A touchscreen sits in a cut-out of a robot's plastic deck and has to be drawn onto its foam gasket from behind. Measure from the screen's middle.

1. The deck is 3 mm thick, and its cut-out is 234 wide and 150 high.
2. The screen's case is 232 wide and ends 26 mm behind the deck's front face. It has four M4 threads in its back, on a 75 mm square.
3. Plugs enter the back 60 mm below the middle and must stay reachable.
4. Squeezing the gasket from 3 mm to 2 mm takes about 240 N in all.
5. The deck is soft plastic, so the force should be spread.
6. Dry side of the robot, indoors. We build 120 robots a year, with one screen each.

The clamp has to bridge the cut-out and press on the deck while it pulls on the screen. A hat-shaped strip does both: its top lies on the screen's back, and its feet stand on the deck's back at left and right.

It is 24 mm high inside: the 26 mm of the case less the deck's 3, and 1 mm more for the strip's bend. Inside it is 240 mm wide, 4 mm clear of the case at each side. The feet run out to 280 mm.

I bend it from 3 mm mild steel and zinc-plate it. Each foot takes 120 N, about 92 mm outside the screws. Through the holes that gives 120 × 92 / 129 = 86 MPa. In 2 mm sheet it would be over 190, close to yield.

The 3 mm strip still bends. Each arm gives 120 × 92³ / (3 × 210 000 × 214) = 0.7 mm, and nearly 1 mm with the strip's slope at the screws. At 23 mm inside, the top would meet the screen's back when the gasket has only about half of its 1 mm squeeze, and half of its force. At 24 mm the screws bend the strip home and the gasket gets its 240 N.

A width of 95 mm takes in all four screws, spreads the force on the plastic and ends 12 mm short of the plugs' centres.

The part in build123d (millimetres):

```python
"""Screen clamp. Draws the screen onto its gasket from behind the deck."""

from build123d import *

DECK_T = 3
SCREEN_CASE, SCREEN_DEEP, VESA = (232, 148), 26, 75  # VESA 75 behind the deck
SCREEN_CLAMP_T = 3
SCREEN_CLAMP_BEND = 1  # the screws bend the strip home by this much
CLEAR = {3: 3.4, 4: 4.5, 5: 5.5, 6: 6.6, 8: 9}
Z = Vector(0, 0, 1)


def shifted(points, by, closed=False):
    """A polyline moved to its left."""
    spots = [Vector(*p) for p in points]
    ends = spots[-1:] + spots + spots[:1] if closed else spots
    lefts = [Z.cross((b - a).normalized()) for a, b in zip(ends, ends[1:])]
    lefts = lefts if closed else [lefts[0], *lefts, lefts[-1]]
    return [tuple(p + (a + b) * (by / (1 + a.dot(b))))[:2] for p, a, b in zip(spots, lefts, lefts[1:])]


def bent(points, t, r):
    """The section of a sheet that lies left of a polyline, with the inside radius r at its bends."""
    other = shifted(points, t)
    with BuildSketch() as section:
        Polygon(*points, *other[::-1], align=None)
        for a, b, c, twin in zip(points, points[1:], points[2:], other[1:]):
            left = (Vector(*b) - Vector(*a)).cross(Vector(*c) - Vector(*b)).Z > 0
            for corner, radius in ((b, r + t * left), (twin, r + t * (not left))):
                fillet(section.vertices().sort_by_distance((*corner, 0))[0], radius)
    return section.sketch


def hat(half, high, foot, t, r):
    """The section of a hat on its feet, half wide and high inside."""
    return bent([(-half - foot, 0), (-half, 0), (-half, high), (half, high), (half, 0), (half + foot, 0)], t, r)


with BuildPart() as clamp:
    extrude(Plane.XZ * hat(SCREEN_CASE[0] / 2 + 4, SCREEN_DEEP - DECK_T + SCREEN_CLAMP_BEND, 20, SCREEN_CLAMP_T, SCREEN_CLAMP_T), amount=VESA / 2 + 10, both=True)
    with GridLocations(VESA, VESA, 2, 2):
        Hole(CLEAR[4] / 2)

result = clamp.part
```
